This part connects a microphone cage's tilt joint to the stand below it. The datum is the centre of its flat foot.

- A blind brass insert, 18 mm across and 17 long, sits flush with the foot.
- The pivot is horizontal, 36.8 mm up. There you hold a tongue of 9.7 mm radius with a rubber washer on each side, 10.1 mm thick in all.
- An M5 bolt clamps them with 400 N. It reaches 21 mm from the inner face of an 11 mm collar on the knob's side. Its nut is 8 mm across flats and 4.7 thick, and mustn't turn.
- The cage's rings have a 50 mm radius about an axis 67 mm from the pivot, and lie 6.9 to 13.7 mm above and below it. They must swing from 15 degrees forward to 180 back.

Pushing the microphone puts 2.3 N m on the pivot. Volume is 200,000 a year.

The two sides of the joint must flex together under the bolt, yet carry the cage stiffly. Glass-filled nylon (PA6-GF30) does both, and it can be moulded straight round the insert.

The part is a barrel with a fork on top. The slot is 10.2 mm wide at the pivot, 0.1 more than the stack, with a lead-in at its mouth. The cheeks are 3.65 mm thick there. The barrel is 23.3 mm across, so a ring meets it only at 22 degrees forward.

One cheek has a shallow seat for the collar. The other has a 13 mm boss with a hexagon pocket, 0.05 mm tight on each side, where the nut is pressed in. The pocket's floor leaves 2.2 mm of nylon under the nut, and the boss also surrounds the bolt's tip.

The mould parts at the shoulder, and slides form the cross hole, seat and pocket. The barrel's 48 flutes are drafted to leave with the mould.

The part in CadQuery (millimetres):

```python
"""Socket."""

from math import radians, tan
import cadquery as cq

lock_h = 5
lock_z = 70
socket_z = lock_z + lock_h
socket_d, barrel_h, barrel_draft, shoulder_h, shoulder_r = 23.3, 19.3, 0.8, 2.5, 4
flute_count, flute_l, flute_w, flute_depth = 48, 17.2, 0.7, 0.3
dome_r, fork_w, fork_gap, fork_draft = 11, 17.5, 10.2, 0.6
pivot_z = 111.8
pivot_h = pivot_z - socket_z
nut_boss_d, nut_boss_l, nut_floor, collar_seat, fork_floor = 13, 6.3, 2.2, 0.3, 20
lead_r, lead_drop, lead_angle = 9.9, 1, 30  # the lead-in at the fork's mouth
insert_d, insert_l = 18, 17
bolt_af = 8
bolt_hole = 5.3
collar_d = 11
press = 0.05  # a side, on the nut in its pocket
collar_x = fork_w / 2 - collar_seat
nut_x = -fork_gap / 2 - nut_floor
nut_place = cq.Plane(origin=(nut_x, 0, pivot_h), xDir=(0, 0, 1), normal=(-1, 0, 0))


def slope(degrees):
    return tan(radians(degrees))


def wedge(width, reach, lean):
    """A block of the given width at the pivot, reaching as far above it as below, wider upward."""
    low = width / 2 - reach * slope(lean)
    high = width / 2 + reach * slope(lean)
    return (
        cq.Workplane("XZ", origin=(0, 0, pivot_h))
        .polyline([(-low, -reach), (low, -reach), (high, reach), (-high, reach)])
        .close()
        .extrude(socket_d, both=True)
    )


def flute(r, length, lean):
    """A vee along a tapered barrel, from radius r on z = 0 upward."""
    outline = cq.Wire.makePolygon(
        [
            cq.Vector(r - flute_depth, 0, 0),
            cq.Vector(r + flute_depth, -flute_w, 0),
            cq.Vector(r + flute_depth, flute_w, 0),
        ],
        close=True,
    )
    return cq.Solid.extrudeLinear(outline, [], cq.Vector(slope(lean), 0, 1).normalized() * length)


def fork_cuts():
    """Bolt hole, collar seat and the hexagon pocket that the nut is pressed into"""
    bolt = (
        cq.Workplane("YZ", origin=(0, 0, pivot_h))
        .circle(bolt_hole / 2)
        .extrude(socket_d, both=True)
    )
    collar = (
        cq.Workplane("YZ", origin=(collar_x, 0, pivot_h))
        .circle(collar_d / 2 + 0.25)
        .extrude(socket_d, taper=-3)
    )
    nut_af = bolt_af - 2 * press
    nut = (
        cq.Workplane(nut_place)
        .polygon(6, nut_af, circumscribed=True)
        .workplane(offset=nut_boss_l)
        .polygon(6, nut_af + 2 * nut_boss_l * slope(0.5), circumscribed=True)
        .loft(ruled=True)
    )
    return bolt, collar, nut


r, rise = socket_d / 2, pivot_h - fork_floor
foot = r - barrel_h * slope(barrel_draft)

fork = (
    cq.Workplane("XZ")
    .moveTo(0, pivot_h + dome_r)
    .lineTo(0, barrel_h)
    .lineTo(r, barrel_h)
    .lineTo(dome_r, pivot_h)
    .threePointArc((dome_r * 0.5**0.5, pivot_h + dome_r * 0.5**0.5), (0, pivot_h + dome_r))
    .close()
    .revolve(360, (0, 0, 0), (0, 1, 0))
    .intersect(wedge(fork_w, pivot_h, -fork_draft))
)

barrel_outline = (
    cq.Sketch()
    .polygon(
        [
            (0, 0),
            (foot, 0),
            (r, barrel_h),
            (fork_w / 2, barrel_h + shoulder_h),
            (fork_w / 2, pivot_h),
            (0, pivot_h),
            (0, 0),
        ]
    )
    .vertices(cq.selectors.NearestToPointSelector((fork_w / 2, barrel_h + shoulder_h, 0)))
    .fillet(shoulder_r)
    .reset()
)
barrel = cq.Workplane("XZ").placeSketch(barrel_outline).revolve(360, (0, 0, 0), (0, 1, 0))

slot = wedge(fork_gap, rise, fork_draft).edges("|Y").fillet(1.5)

lead_w = fork_gap / 2 + 3 * slope(lead_angle)
lead_in = (
    cq.Workplane("XY", origin=(0, 0, pivot_h - lead_drop))
    .polyline(
        [
            (-fork_gap / 2, lead_r),
            (fork_gap / 2, lead_r),
            (lead_w, lead_r + 3),
            (-lead_w, lead_r + 3),
        ]
    )
    .close()
    .revolve(180, (0, 0, 0), (1, 0, 0))
)

vee = flute(foot, flute_l, barrel_draft)
flutes = (
    cq.Workplane("XY")
    .polarArray(0, 180 / flute_count, 360, flute_count)
    .eachpoint(lambda place: vee.moved(place))
)

# a boss on the far cheek takes the nut and the bolt's tip
boss = (
    cq.Workplane(nut_place)
    .circle(nut_boss_d / 2)
    .extrude(nut_boss_l, taper=2)
    .faces("<X")
    .edges()
    .fillet(1)
)

insert = cq.Workplane("XY").circle(insert_d / 2).extrude(insert_l)

socket = fork.union(barrel).cut(slot).cut(lead_in).cut(flutes).union(boss).cut(insert)
for tool in fork_cuts():
    socket = socket.cut(tool)

result = socket
```
